A sprayer's fan shaft needs its bearing housing. The shaft turns at 2,250 rpm in two sealed 6205 bearings (25 × 52 × 15), with a belt pulley at the front and the rotor at the rear.

Datum: the rear face of the steel mounting plate. The plate is 8 thick and has an 80.5 mm hole, with four 11 mm holes on a 104 circle; M10 × 25 screws come through it from the front. The front bearing's front face lies 46 ahead of the datum, the rear bearing's rear face 168 behind it. Between them the shaft has a 31 mm collar. A wave spring, 1.5 thick as fitted, presses the rear bearing backward.

The belt pulls with 750 N, always the same way, which puts 955 N on the front bearing. Behind the plate, the housing passes through a moulded part with a 140 mm hole. Spray and dust all round; the housing may run 40 degrees warmer than in the shop. 200 a year.

Two bearing seats in line and a flange square to them are lathe work. At 200 a year a casting would still need the same turning, plus a pattern, so I turn it from 6061-T6 bar, half from each end.

The housing is 214 mm long. An 80 mm spigot centres it in the plate. The flange is 124 mm across, which passes the 140 mm hole, and 18 thick, so the M10 screws find 17 mm of thread in the soft metal. Walls outside the bearings are 14 mm in front and 12 at the rear.

The front seat is 0.02 mm tight and locates the shaft. The rear one is 0.03 mm loose and 1.5 mm deeper than its bearing, for the spring: 40 degrees warmer, the aluminium outgrows the steel shaft by about 0.09 mm between the bearings, and one of them must slide. The same heat uses up the front seat's grip. I accept that, because the belt's pull doesn't turn, which gives the outer ring little reason to creep.

A 40 mm bore between the seats clears the collar.

CAD program (CadQuery, mm):

```python
"""Fan bearing housing.

z runs along the shaft to the rear, and is the robot's y. It counts from the robot's origin: the datum,
the mounting plate's rear face, lies at z = 835 (PLATE_FRONT).
"""

import cadquery as cq

TAIL = 827
MOUNT_T = 8
PLATE_FRONT = TAIL + MOUNT_T
FAN_Y = 1061  # the rotor's middle
FAN_BEARING_Y = (789, FAN_Y - 58)
FAN_FLANGE_PCD = 104
FAN_FLOAT, FLOAT_PLAY = 1.5, 0.03  # the rear bearing slides in its seat against a wave spring
BEARING = (25, 52, 15)
SEAT_TIGHT = 0.02
FLANGE_T = 18

(front, rear), seat, width = FAN_BEARING_Y, BEARING[1] - SEAT_TIGHT, BEARING[2]
slip = BEARING[1] + FLOAT_PLAY

spigot = (
    cq.Workplane("XY", origin=(0, 0, front))
    .circle(40)
    .extrude(PLATE_FRONT - front)
    .faces("<Z")
    .edges()
    .chamfer(1)
)
barrel = (
    cq.Workplane("XY", origin=(0, 0, PLATE_FRONT))
    .circle(38)
    .extrude(rear - PLATE_FRONT)
    .faces(">Z")
    .edges()
    .chamfer(1)
)
flange = (
    cq.Workplane("XY", origin=(0, 0, PLATE_FRONT))
    .circle(62)
    .extrude(FLANGE_T)
    .edges("%CIRCLE")
    .chamfer(1)
    .faces(">Z")
    .workplane(origin=(0, 0, 0))
    .polarArray(FAN_FLANGE_PCD / 2, 45, 360, 4)
    .hole(10)
)

housing = (
    flange.union(spigot)
    .union(barrel)
    # through bore with the front bearing's seat
    .faces("<Z")
    .workplane(origin=(0, 0, 0))
    .cboreHole(40, seat, width)
    # the rear bearing's sliding seat
    .faces(">Z")
    .workplane(origin=(0, 0, 0))
    .hole(slip, width + FAN_FLOAT)
)
for end in ("<Z", ">Z"):
    housing = housing.faces(end).edges(cq.selectors.RadiusNthSelector(0)).chamfer(0.8)

result = housing
```
